This is the backbone of a noodle robot's upper arm, hidden under a cover and a cloth sleeve. It joins a shoulder tube to an elbow housing. Datum: the shoulder axis, on the arm's centre line.

- Shoulder tube: 42 mm outside, crosses the arm sideways at the datum.
- Elbow housing: 42 mm outside, 392 mm down the arm, square to both the arm and the shoulder tube.
- Two 8 mm cross pins carry the covers: one 58 mm up the arm, the other 300 mm down it and 10 mm below the centre line.
- Room: a crank disc turns 29 mm to one side of the centre line at the shoulder; a rocker sweeps 32 mm above it at the elbow.
- Worst load: 310 N, parallel to the elbow's axis and 350 mm from it, anywhere from straight out to the side to 33° further down the arm.
- Twist must stay small, as it shows in the cut.
- Some flour and damp. 400 a year.

Straight out to the side, the load twists the beam with 310 × 350 = 109 N m. At its lowest place it bends the beam at the shoulder with 310 × (392 + 190) = 180 N m. Twist decides the section: a closed 50 × 50 × 1.5 mm box is about a thousand times stiffer in torsion than an open channel of the same wall. The beam's twist moves the blade about 1 mm at the full 310 N, and much less in normal cutting.

Stress is low. Across the shoulder hole the bending stress is about 47 MPa, against 235 for S235.

50 mm also suits the neighbours. A 42 mm barrel passes through with 4 mm of wall on each side, and the tube stays 4 mm clear of the crank disc.

The part is sawn to 492 mm. The two barrel holes are milled, square to each other, and the pin holes drilled. It is painted after welding.

The model, in CadQuery:

```python
"""Arm beam."""

import cadquery as cq

ARM_L = 392
BEAM = 50
BEAM_WALL = 1.5
BEAM_NOSE = 32
BEAM_TAIL = 68
TUBE_D = 42
ARM_POSTS, ARM_POST_D = [(58, 0), (-300, -10)], 8


def rounded_bar(w, h, r):
    return (
        cq.Workplane("XZ", origin=(0, BEAM_TAIL, 0))
        .rect(w, h)
        .extrude(BEAM_TAIL + ARM_L + BEAM_NOSE)
        .edges("|Y")
        .fillet(r)
    )


def box_section(w, h, wall):
    return rounded_bar(w, h, 1.5 * wall).cut(rounded_bar(w - 2 * wall, h - 2 * wall, 0.5 * wall))


cross_tube = cq.Workplane("YZ").circle(TUBE_D / 2).extrude(BEAM, both=True)
upright_tube = cq.Workplane("XY", origin=(0, -ARM_L, 0)).circle(TUBE_D / 2).extrude(BEAM, both=True)
beam_holes = cq.Workplane("YZ").pushPoints(ARM_POSTS).circle((ARM_POST_D + 0.1) / 2).extrude(BEAM, both=True)

result = box_section(BEAM, BEAM, BEAM_WALL).cut(cross_tube).cut(upright_tube).cut(beam_holes)
```
